This lever raises a mower's cutting deck. Datum: its pivot, an 8 mm pin.

A lift rod moves straight up and down, 58 mm from the pivot. It has a fork 4.3 mm wide with a 5 mm cross pin, which must drive the lever from 3° to 36° below level. The deck hangs on a separate link on the same pivot, and that link must only rest on the lever, so that the deck can ride up freely. The link's web lies parallel to the lever's line, its underside 13 mm above the pivot's axis, from 26 to 124 mm out. It has a cut-out for the rod from 46 to 76 mm.

The deck's weight makes 4.5 N·m about the pivot. If the deck jams, the rod can push with 120 N. Wet grass gets in. 3,000 a year.

A flat plate does the whole job. The fork sets its thickness, 4 mm, with 0.3 mm of play.

The rod moves straight while the lever swings, so the cross pin wanders from 58 / cos 3° = 58.1 to 58 / cos 36° = 71.7 mm along it. The slot is 5.2 mm wide and lets the pin's centre travel from 57.3 to 72.5.

Beyond the slot a raised pad, from 84 to 96 mm, meets the link's web 13 mm above the axis. Nothing joins the two, so the link can lift off.

With the deck jammed near the top, where the lever bends most, 120 N at the rod gives 77 N at the pad and about 2.5 N·m at the slot. There 14 mm of height less the slot leaves 124 mm³, so the lever's bending as a whole gives 20 MPa. The strips above and below the slot, each 4.4 mm high, also share the 77 N over the 17 mm from the pin to the slot's outer end. That bends each with 0.33 N·m and adds 25 MPa, so the stress is about 45 MPa. Mild steel S235, which yields at 235 MPa, is ample. The plate is laser-cut with its holes, needs no bend, and is zinc plated against the wet.

CAD program (CadQuery, mm):

```python
"""Lift lever."""

import math
import cadquery as cq


def oblong(u0, u1, v0, v1, r=0):
    return [(u0, v0, r), (u1, v0, r), (u1, v1, r), (u0, v1, r)]


CENTRE = [(0, 0)]
PIN_HOLE = 8.2
SHEET = 2
LINK_WEB = 15
ROD_ARM = 58
LEVER_T = 4
LEVER = [(-9, -9, 8), (16, -9, 20), (40, -7, 20), (96, -7, 6), (96, LINK_WEB - SHEET, 2), (84, LINK_WEB - SHEET, 2), (80, 7, 3), (40, 7, 20), (16, 9, 20), (-9, 9, 8)]
LEVER_SLOT = oblong(ROD_ARM - 3.2, ROD_ARM + 17, -2.6, 2.6, 2.5)


def outline(points):
    """A closed profile through corners (u, v, radius)."""
    flat = [cq.Vector(u, v) for u, v, r in points]
    corners = []
    for k, p in enumerate(flat):
        a = (p - flat[k - 1]).normalized()
        b = (flat[(k + 1) % len(flat)] - p).normalized()
        r, turn = points[k][2], a.getAngle(b)
        leg, sag = r * math.tan(turn / 2), r / math.cos(turn / 2) - r
        arc = (p - a * leg, p + (b - a).normalized() * sag, p + b * leg)
        corners.append([(q.x, q.y) for q in arc])

    profile = cq.Workplane("XY").moveTo(*corners[-1][2])
    for start, middle, end in corners:
        profile = profile.lineTo(*start).threePointArc(middle, end)
    return profile.close()


lever = (
    outline(LEVER)
    .extrude(LEVER_T)
    .faces(">Z")
    .workplane(origin=(0, 0, 0))
    .pushPoints(CENTRE)
    .hole(PIN_HOLE)
    .cut(outline(LEVER_SLOT).extrude(LEVER_T))
)

result = lever
```
